The skull of a toy gecko, from collar to snout; everything else in the head hangs on it. x runs toward the tail, z up, y across.
- Body: a screw tube 6.6 mm across lies along y at x −41, z 37.8. Its halves meet at y 0, with a slot in the right half there, 1.05 mm deep and open except for its rear edge at x −38; a 2.2 mm screw along the tube's axis can clamp the head there. Behind the tube, the body's front wall stands at x −30.6 up to z 39, then leans back through x −29, z 42.8 to x −26.9, z 45.2.
- Neck: two holes, 2.4 mm, at x −36, y ±10.8, open at z 38.4. Its top edge lies under the skull's rim, and its rear edge against the body's front wall. Two saddles inside it, open upward, hold the screw tube fore and aft with 0.1 mm of play.
- Head bar: a ring with a 4.8 mm bore at x −63.4, z 50.2 to 52.7.
- Grip discs: 12 mm across, on both cheeks at x −53, z 51.2.
- Eye sockets: barrels 14.4 mm across, centred at x −73, y ±13.4, z 60.3, turned 45 degrees outward, dropped in from above; each has a 2.4 mm peg at x −63.4, y ±7.
- A decorative cover on the crown needs a 2.4 mm hole and something to keep it straight.
- Load: pulled off a window by the head, 10 N.
- 60,000 a year.

A thin shell suits all of this: ABS, injection moulded, 1.3 mm thick and 38 mm wide at the cheeks. It is open below and parted along its wavy rim, so nearly every feature draws up or down.

A strap hangs from the crown into the body's slot. At its screw hole about 3.3 mm² remains. A pull of 10 N at the snout's tip, 50 mm ahead of the screw, levers the head on its collar, which lands on the body's front wall about 13 mm behind the screw. The wall leans 41 degrees from upright there, and its push, square to it, passes the screw at 13 mm: 10 × 50 / 13, about 38 N, of which 25 N act upward and 29 N forward. The strap then bears 10 + 25 = 35 N, which makes 11 MPa; ABS yields near 40, so it holds. The forward push goes through the two pegs to the neck, whose saddles stand against the tube; 15 N on each peg, across the 1.2 mm between head and neck, bend it with about 15 MPa, so they hold too. A cross rib ends 0.1 mm above the screw tube and stops the head from sinking. It lies right over the tube's axis, so it can't stop the snout from nodding down; the neck does, as the rim rests on it and its rear edge stands against the body.

Two ribbed pegs go into the neck. A post under the crown takes the head bar, with a shoulder at z 52.7 for the ring to stop on. The post is bored through for the crown cover's peg, and a chevron slot behind it keeps that cover straight.

The eye openings are round below and upright above, 0.3 mm clear of the barrels, so the sockets drop in. The cheek notches are open at the rim, so they need no slides. Only the screw hole in the strap needs a side pin.

The part in CadQuery (millimetres):

```python
"""Upper head."""

import math
import cadquery as cq


def polar(length, angle, start=(0, 0)):
    return start[0] + length * math.cos(math.radians(angle)), start[1] + length * math.sin(math.radians(angle))


WALL = 1.3
DRAFT, FINE = 0.7, 0.55  # degrees; FINE on posts, pegs and their holes
CRUSH = 0.09
SCREW_HOLE = 2.4
NECK_SCREW = (-41, 37.8)
SCREW_TUBE = 6.6
STRAP_W, STRAP_T = 5.8, 1.05  # hangs from the head, and is clamped between the halves by the neck screw
HEAD = [(-26, 14.8, 36, 44.9, 2.2), (-31, 14.4, 36.2, 48.6, 2.2), (-35, 13.9, 37, 53.4, 2.3), (-39, 13.9, 39, 57.3, 2.4), (-43, 14.5, 41.6, 60.2, 2.5), (-47, 15.3, 44.6, 62.5, 2.7), (-51, 16.4, 46.8, 64, 2.9),
        (-55, 17.8, 47.8, 65, 3), (-59, 19, 48, 65.4, 2.9), (-63, 19, 47.8, 65, 2.7), (-67, 17.6, 47.8, 63.6, 2.5), (-72, 15.4, 47.6, 60.9, 2.4), (-77, 13, 46.8, 58.8, 2.5), (-81, 10.9, 46.2, 57.8, 2.6), (-85, 8.5, 46.4, 56.8, 2.7)]
HEAD_NOSE = 5.7
COLLAR = [(-24, 48.6), (-27.2, 45.4), (-29.4, 43), (-30.7, 39.6), (-31, 37.7)]
LIP = [COLLAR[-1], (-35, 38.6), (-42, 42.5), (-47, 46.6), (-53, 49.3), (-58, 49.9), (-62, 49.3), (-69, 50.2), (-75, 49), (-81.5, 47.5), (-87, 48.2), (-90.5, 49.4), (-94, 50.8)]
NOSTRIL, NOSTRIL_TURN = (-86.3, 4.8), 42
HEAD_PEG = (-36, 10.8)
HEAD_PEG_D = 2.4
CROWN_POST = -63.4
POST_D = 4.8
LATTICE_PEG_D = 2.4
CHEVRON = [(-46.9, 0), (-49.7, 5.4), (-47.7, 5.9), (-44.4, 0)]  # slot in the head, for a rib under the crown cover
PIVOT = (-53, 51.2)
EAR_Y = 11
EAR_T = 1.4
BAR_HIGH = 1.5
GRIP_D = 12
EYE = (-73, 13.4, 60.3)
EYE_YAW = 45
EYE_D = 12.4
EYE_SEAT = 3.4
EYE_PEG, EYE_PEG_END, BARREL_R, BARREL_L = (-63.4, 7), 59.6, 7.2, 8.4


def side(place, depth):
    """The point at that depth on the left side."""
    return cq.Vector(place[0], -depth, place[1])


def peg(root, tip, d, draft=DRAFT):
    """A round boss, peg or core pin, d across at its tip and wider toward its root."""
    root = cq.Vector(root)
    run = cq.Vector(tip) - root
    if not draft:
        return cq.Solid.makeCylinder(d / 2, run.Length, root, run)
    return cq.Solid.makeCone(d / 2 + run.Length * math.tan(math.radians(draft)), d / 2, run.Length, root, run)


def post(root, tip, d):
    """A finely tapered post, or its hole, d across at its root."""
    return peg(root, tip, d - 2 * (cq.Vector(tip) - cq.Vector(root)).Length * math.tan(math.radians(FINE)), FINE)


def ribbed(root, length, d, draft=0, count=8):
    """A hanging peg with crush ribs and a lead-in, for a hole that is d across at its root."""
    x, y, z = root
    sections = []
    for along, less in ((0, 0), (length - 0.3, 0), (length, 0.15)):
        r = (d + CRUSH) / 2 - along * math.tan(math.radians(draft)) - less
        corners = [polar(r - 0.16 * (k % 2), -180 * k / count, (x, y)) for k in range(2 * count)]
        sections.append(cq.Wire.makePolygon([cq.Vector(u, v, z - along) for u, v in corners], close=True))
    return cq.Solid.makeLoft(sections, True)


def both(half):
    """An outline from its half on one side of the first axis."""
    return half + [(u, -v) for u, v in half[::-1] if v]


def totals(steps):
    """The running total of the steps, from 0."""
    out = [0]
    for step in steps:
        out.append(out[-1] + step)
    return out


def last_before(places, at):
    """The index of the last of the rising places that is not past the given one."""
    return sum(place <= at for place in places) - 1


def blend(rows, places, at):
    """The row at a place between the given ones, on curves that never overshoot them."""
    steps = [b - a for a, b in zip(places, places[1:])]
    rates = [[(v - u) / h for u, v in zip(a, b)] for a, b, h in zip(rows, rows[1:], steps)]
    slopes = [rates[0], *([2 * p * q / (p + q) if p * q > 0 else 0 for p, q in zip(a, b)] for a, b in zip(rates, rates[1:])), rates[-1]]
    k = min(max(last_before(places, at), 0), len(steps) - 1)
    t, h = (at - places[k]) / steps[k], steps[k]
    return [(1 + 2 * t) * (1 - t) ** 2 * a + t * (1 - t) ** 2 * h * p + t * t * (3 - 2 * t) * b + t * t * (t - 1) * h * q for a, b, p, q in zip(rows[k], rows[k + 1], slopes[k], slopes[k + 1])]


def even(rows, count):
    """Rows at even steps along the surface."""
    places = totals(math.hypot(b[0] - a[0], max(abs(v - u) for u, v in zip(a[1:4], b[1:4]))) for a, b in zip(rows, rows[1:]))
    return [blend(rows, places, places[-1] * k / (count - 1)) for k in range(count)]


def arch(x, half, base, crest, fullness):
    """A section of the head: a full arch over its base line, leaning in for draft."""
    high = crest - base
    lean = min(0.03 * abs(high), 0.6 * half)
    turns = [k * math.pi / 400 for k in range(401)]
    rise = [math.sin(t) ** (2 / fullness) if 0 < k < 400 else 0 for k, t in enumerate(turns)]
    fine = [cq.Vector(x, (half - lean * r) * math.copysign(abs(math.cos(t)) ** (2 / fullness), math.cos(t)), base + high * r) for t, r in zip(turns, rise)]
    run = totals((b - a).Length for a, b in zip(fine, fine[1:]))
    points = [fine[0]]
    for k in range(1, 12):
        s = run[-1] * k / 12
        i = last_before(run, s)
        points.append(fine[i] + (fine[i + 1] - fine[i]) * ((s - run[i]) / (run[i + 1] - run[i])))
    points.append(fine[-1])
    ways = [cq.Vector(0, -lean, way * high).normalized() * (run[-1] / 12) for way in (1, -1)]
    curve = cq.Edge.makeSpline(points, tangents=ways, parameters=list(range(13)), scale=False)
    return cq.Wire.assembleEdges([curve, cq.Edge.makeLine(fine[-1], fine[0])])


def hull(rows, wall, nose=0, count=26):
    """The head as a solid, wall inside its skin. The room inside runs past the base line and past open ends."""
    up, past, inner = math.copysign(1, rows[0][3] - rows[0][2]), 0.4 * max(wall, 0), []
    for k, (x, half, base, crest, fullness) in enumerate(rows):
        a, b = rows[max(k - 1, 0)], rows[min(k + 1, len(rows) - 1)]
        across, high = (wall * math.hypot(1, (b[i] - a[i]) / (b[0] - a[0])) for i in (1, 3))
        x += past * ((k == 0) - (k == len(rows) - 1 and not nose))
        inner.append((x, half - across, base - up * past, crest - up * high, fullness))
    if nose:
        x, half, base, crest, fullness = inner[-1]
        for f in (0.8, 0.7, 0.6, 0.5, 0.4, 0.3, 0.2, 0.1):
            out = (math.sqrt(1 - f * f) - math.sqrt(0.19)) / (1 - math.sqrt(0.19))
            inner.append((x - (nose - wall) * out, half * f / 0.9, base, base + (crest - base) * f / 0.9, fullness))
    return cq.Solid.makeLoft([arch(*r) for r in even(inner, count)])


def head_hull(wall):
    return hull(HEAD, wall, HEAD_NOSE, 30)


def under_lip():
    """All that lies under the rim of the upper head."""
    return (
        cq.Workplane("XZ", origin=(0, 40, 0))
        .moveTo(*COLLAR[0])
        .spline(COLLAR[1:], includeCurrent=True)
        .spline(LIP[1:], includeCurrent=True)
        .lineTo(-140, LIP[-1][1])
        .lineTo(-140, -20)
        .lineTo(20, -20)
        .lineTo(20, COLLAR[0][1])
        .close()
        .extrude(80)
    )


def eye_plane(way):
    """At the eye's centre; z points back into the head, and y is up."""
    back = polar(1, -way * EYE_YAW)
    return cq.Plane(origin=(EYE[0], way * EYE[1], EYE[2]), xDir=(-back[1], back[0], 0), normal=(*back, 0))


def eye_barrel(way, grow=0):
    """What of eye and socket dips into the head: round below, and upright above, so that it goes in from the top."""
    r, eye = BARREL_R + grow, EYE_D / 2 + grow / 2
    plan = (
        cq.Workplane("XZ")
        .moveTo(0, -eye)
        .threePointArc(polar(eye, -45), (eye, 0))
        .lineTo(r, 1.7 - grow)
        .lineTo(r, EYE_SEAT + 0.6)
        .threePointArc((0.7 * r, 0.85 * (BARREL_L + grow)), (0, BARREL_L + grow))
        .close()
    )
    below = plan.revolve(180, (0, 0), (0, -1))
    above = plan.toPending().extrude(-9).mirror("YZ", union=True)
    return cq.Workplane(obj=below.union(above).val().moved(cq.Location(eye_plane(way))))


def eye_peg(way):
    """Root and tip of the peg under an eye socket"""
    return [(EYE_PEG[0], way * EYE_PEG[1], z) for z in (EYE[2] + 5, EYE_PEG_END)]


def grip_notch(start=EAR_Y + EAR_T + 0.1):
    """Room for both grip discs, open below."""
    r, low = GRIP_D / 2 + 0.2, 40 - PIVOT[1]
    return (
        cq.Workplane("XZ", origin=(PIVOT[0], -start, PIVOT[1]))
        .moveTo(-r, low)
        .lineTo(-r, 0)
        .threePointArc((0, r), (r, 0))
        .lineTo(r, low)
        .close()
        .extrude(25 - start)
        .mirror("XZ", union=True)
    )


rim = NECK_SCREW[1] + SCREW_TUBE / 2 + 0.1
head = cq.Workplane(obj=head_hull(0))
nostril_floor = head_hull(0.4)
for way in (1, -1):
    nostril = (
        cq.Workplane("XY", origin=(NOSTRIL[0], way * NOSTRIL[1], 50))
        .slot2D(3.4, 1.7, way * NOSTRIL_TURN)
        .extrude(10)
        .cut(nostril_floor)
    )
    head = head.cut(nostril)
head = head.cut(head_hull(WALL)).cut(under_lip())

# posts, rib and strap, hanging from the inside of the skin
x, z = NECK_SCREW
rib = (
    cq.Workplane("XY", origin=(x, 0, 59))
    .workplane(invert=True)
    .rect(1.4, 13)
    .extrude(59 - rim, taper=DRAFT)
)
wider = 2 * (61 - rim) * math.tan(math.radians(FINE))
strap = (
    cq.Workplane("XY", origin=(x, STRAP_T / 2, 61))
    .workplane(invert=True)
    .rect(STRAP_W + wider, STRAP_T + wider)
    .extrude(61 - (z - STRAP_W / 2), taper=FINE)
)
inside = (
    cq.Workplane(obj=peg((CROWN_POST, 0, 70), (CROWN_POST, 0, PIVOT[1] + BAR_HIGH), POST_D + 0.9))
    .union(ribbed((CROWN_POST, 0, 55), 55 - (PIVOT[1] - 1.3), POST_D))
    .union(rib)
    .union(strap)
)
for way in (1, -1):
    x, y = HEAD_PEG[0], way * HEAD_PEG[1]
    inside = inside.union(peg((x, y, 52), (x, y, 39.6), HEAD_PEG_D + 1.6))
    x, y = EYE_PEG[0], way * EYE_PEG[1]
    inside = inside.union(peg((x, y, 66), (x, y, EYE_PEG_END), LATTICE_PEG_D + 2))
strap_room = cq.Workplane("XY").box(10, 3, 15).translate((-41, 0.5, 37.5))
head = head.union(inside.intersect(cq.Workplane(obj=head_hull(WALL / 2)).union(strap_room)))

head = head.cut(peg(side(NECK_SCREW, 1), side(NECK_SCREW, -2), SCREW_HOLE, 0))
for way in (1, -1):
    x, y = HEAD_PEG[0], way * HEAD_PEG[1]
    head = (
        head.union(ribbed((x, y, 40), 40 - 34.6, HEAD_PEG_D, FINE))
        .cut(eye_barrel(way, 0.3))
        .cut(post(*eye_peg(way), LATTICE_PEG_D))
    )
chevron = cq.Workplane("XY", origin=(0, 0, 55)).polyline(both(CHEVRON)).close().extrude(15)
head = (
    head.cut(peg((CROWN_POST, 0, 70), (CROWN_POST, 0, 62), LATTICE_PEG_D, 0))
    .cut(peg((CROWN_POST, 0, 49), (CROWN_POST, 0, 62), LATTICE_PEG_D + 0.1, FINE))
    .cut(chevron)
    .cut(grip_notch())
)

result = head
```
